A robot's upper arm is an aluminium tube, 120 mm outside with a 4 mm wall at its ends, that slips over a spigot on each joint housing. Ten M6 countersunk screws, evenly spaced 12 mm from the tube's end, and one 5 mm pin midway between two of them tie tube and spigot together, which are also bonded with epoxy. The wall is too thin to seat the screw heads, so a separate part round the tube, bonded to it, must do it. It butts against a housing face 132 mm across and should not stand proud of it. The joint takes up to 1.5 kN m of bending, in view of the operator; 300 parts a year.

An M6 countersink is 3.4 mm deep down to its 6.6 mm hole. In the 4 mm tube it would leave 0.6 mm of edge. A ring with a 5.4 mm wall takes the whole cone and keeps about 2 mm of straight hole below it.

If the ten screws alone carried the bending, the worst would see 4 x 1,500 / (10 x 0.12) = 5 kN. As the screws stand radially, that is shear, about 250 MPa in an M6, which class 8.8 bears; it doesn't pull on the heads. They need that full seat to clamp ring and tube to the spigot.

I turn the ring from 6061 tube: bore 120.2 mm to slide over the arm, outside 131 mm to stay just inside the housing's 132. It is straight for 21 mm, past the screw row, and then tapers to 124 mm at 32 mm. The pin's hole is 5.5 mm, so the pin locates in tube and spigot and not here. All eleven holes are made in a jig, and the ring is painted like the tube, but its bore stays bare for the epoxy.

CAD program (FreeCAD, mm):

```python
"""Tube collar."""

import FreeCAD as App
import Part
from FreeCAD import Vector

LEAD = 0.5  # lead-in chamfer
CLEAR = {3: 3.4, 4: 4.5, 5: 5.5, 6: 6.6, 8: 9, 10: 11, 12: 13.5, 16: 18}
SUNK_HEAD = 2.24  # ISO 10642: head over thread


def radial(count, diameter, z, start=0):
    """Places round a cylinder, looking outward."""
    outward = App.Placement(Vector(diameter / 2, 0, z), App.Rotation(Vector(0, 1, 0), 90))
    return [App.Placement(Vector(), App.Rotation(Vector(0, 0, 1), start + 360 * k / count)) * outward for k in range(count)]


def drilled(places, d, depth):
    tool = Part.makeCylinder(d / 2, depth + 0.5, Vector(0, 0, -depth))
    return [tool.transformed(p.toMatrix()) for p in places]


def countersunk(places, m, depth):
    sink = round(SUNK_HEAD * m, 2)
    hole = Part.makeCylinder(CLEAR[m] / 2, depth + 0.5, Vector(0, 0, -depth))
    head = Part.makeCone(0, sink / 2 + 0.5, sink / 2 + 0.5, Vector(0, 0, -sink / 2))
    tool = hole.fuse(head).removeSplitter()
    return [tool.transformed(p.toMatrix()) for p in places]


def turned(profile):
    """The solid of a closed profile of (radius, z) round z."""
    points = [Vector(r, 0, z) for r, z in profile]
    face = Part.Face(Part.makePolygon(points + points[:1]))
    return face.revolve(Vector(0, 0, 0), Vector(0, 0, 1), 360)


TUBE_D = 120
SPIGOT_PIN = 5
SPIGOT_SCREWS, SPIGOT_M, SPIGOT_ROW = 10, 6, 12


def spigot_places(diameter):
    return radial(SPIGOT_SCREWS, diameter, SPIGOT_ROW, 180 / SPIGOT_SCREWS)


COLLAR_D, COLLAR_STRAIGHT, COLLAR_LENGTH = 131, 21, 32
COLLAR_PROFILE = [(TUBE_D / 2 + 0.1 + LEAD, 0), (COLLAR_D / 2, 0), (COLLAR_D / 2, COLLAR_STRAIGHT), (TUBE_D / 2 + 2, COLLAR_LENGTH),
                  (TUBE_D / 2 + 0.1 + LEAD, COLLAR_LENGTH), (TUBE_D / 2 + 0.1, COLLAR_LENGTH - LEAD), (TUBE_D / 2 + 0.1, LEAD)]
COLLAR_HOLES = countersunk(spigot_places(COLLAR_D), SPIGOT_M, 7) + drilled(radial(1, COLLAR_D, SPIGOT_ROW), CLEAR[SPIGOT_PIN], 7)

collar = turned(COLLAR_PROFILE).cut(COLLAR_HOLES).removeSplitter()

result = collar
Part.show(result)
```
